Design the shaft that carries a robot's waving arm and is driven through a slipping gear. Distances run inward from the outboard bearing's outer face.

- Two flanged bearings, 8 x 22 x 7, have inner rings at 0 to 7 and 20 to 27.
- Outward of 0, the arm's hub has an 8.02 mm bore and an M5 set screw 8.5 mm out.
- A plastic gear, 8 wide with a 10.1 mm bore, starts at 42. It must be pinched between the shaft and a 2 mm washer that turns with the shaft, by two disc springs (10.2 mm bore) and an M10 lock nut that ends at 66.
- A magnet holder with a 6 mm spigot, 2.3 long, is glued into the inner end.

A child's pull bends the shaft with 20 N m at the outboard bearing and draws it outward with about 100 N. The gear slips at 1.5 N m. We need 400 a year.

The bearings hold the shaft to 8 mm where the bending is worst. 20 N m on a section modulus of 50 mm³ is 400 MPa, too close to yield for plain carbon steel. I take 42CrMo4, turned, then hardened and tempered, with the 8 mm journal ground afterwards.

Behind the inboard ring the shaft steps up to 11.5 mm. That shoulder passes the outward pull into the bearing, and its diameter stays on the inner ring. If the ground journal met it in a sharp corner, a grinding wheel couldn't finish that corner, and the ring might not seat. So the journal has a relief groove at the shoulder, 1 mm wide and 0.2 mm deep, where little bending is left. Next comes a flange 26 mm in diameter and 3 mm thick, which is one face of the clutch. Then a 10 mm seat carries the gear, and its end is threaded M10 for the nut.

Two flats 8.6 mm apart run from the inner end to just under the gear, so the washer must turn with the shaft. At the outer end, flats 7 mm apart give the set screw a square seat. The inner end has a 6.1 mm pocket for the magnet holder.

The part in CadQuery (millimetres):

```python
"""Shoulder shaft. z runs outward along it; the outboard bearing's outer face, the brief's 0, lies at z = -21.5."""

import math
import cadquery as cq

SET_SCREW_W = -13
BLOCK_IN = -47
SHOULDER_BEARING = (8, 22, 7)  # F608, flange 25 x 1.5
GEAR_W = 8
GEAR_FACE = -63.5
CLUTCH_D = 26
CLUTCH_SEAT = 10
CLUTCH_FLATS = 8.6
SHAFT_ENDS, SHAFT_FLATS = (-89, -7), 7

CENTRE_DEPTH = 2.6


def centre_hole(z, outward):
    return [(0, z - outward * CENTRE_DEPTH), (2 * CENTRE_DEPTH * math.tan(math.pi / 6), z)]


SHAFT_D, RACE_D, RACE_FLANGE = SHOULDER_BEARING[0], 11.5, 1.5
RELIEF_W, RELIEF_DEPTH = 1, 0.2  # groove in the journal at the shoulder, where the grinding wheel runs out
WASHER_W = GEAR_FACE - GEAR_W
SHAFT_OUTER = [
    (SHAFT_D - 1, SHAFT_ENDS[1]),
    (SHAFT_D, SHAFT_ENDS[1] - 0.5),
    (SHAFT_D, BLOCK_IN - RACE_FLANGE + RELIEF_W),
    (SHAFT_D - 2 * RELIEF_DEPTH, BLOCK_IN - RACE_FLANGE + RELIEF_W),
    (SHAFT_D - 2 * RELIEF_DEPTH, BLOCK_IN - RACE_FLANGE),
    (RACE_D, BLOCK_IN - RACE_FLANGE),
    (RACE_D, GEAR_FACE + 3),
    (CLUTCH_D, GEAR_FACE + 3),
]
SHAFT_INNER = [
    (CLUTCH_D, GEAR_FACE),
    (CLUTCH_SEAT, GEAR_FACE),
    (CLUTCH_SEAT, SHAFT_ENDS[0] + 1),
    (CLUTCH_SEAT - 2, SHAFT_ENDS[0]),
]
MAGNET = (6, 2.5)  # diameter and length of the magnet in the holder; the pocket for the holder's spigot is sized from them
FLATS = (
    (CLUTCH_FLATS, SHAFT_ENDS[0] - 1, WASHER_W + 0.5),
    (SHAFT_FLATS, SHAFT_ENDS[1] + 1, SET_SCREW_W - 4),
)  # across, from the end, to

# (diameter, z) points, revolved about z
profile = [*centre_hole(SHAFT_ENDS[1], 1), *SHAFT_OUTER, *SHAFT_INNER, (0, SHAFT_ENDS[0])]
shaft = (
    cq.Workplane("XZ")
    .polyline([(d / 2, z) for d, z in profile])
    .close()
    .revolve(360, (0, 0), (0, 1))
)

pocket = (
    cq.Workplane("XY", origin=(0, 0, SHAFT_ENDS[0]))
    .circle((MAGNET[0] + 0.1) / 2)
    .extrude(MAGNET[1])
)
shaft = shaft.cut(pocket)

for across, end, root in FLATS:
    x = (across / 2 + 8) / 2
    flats = (
        cq.Workplane("XY", origin=(0, 0, end))
        .pushPoints([(x, 0), (-x, 0)])
        .rect(8 - across / 2, 12)
        .extrude(root - end)
    )
    shaft = shaft.cut(flats)

result = shaft
```
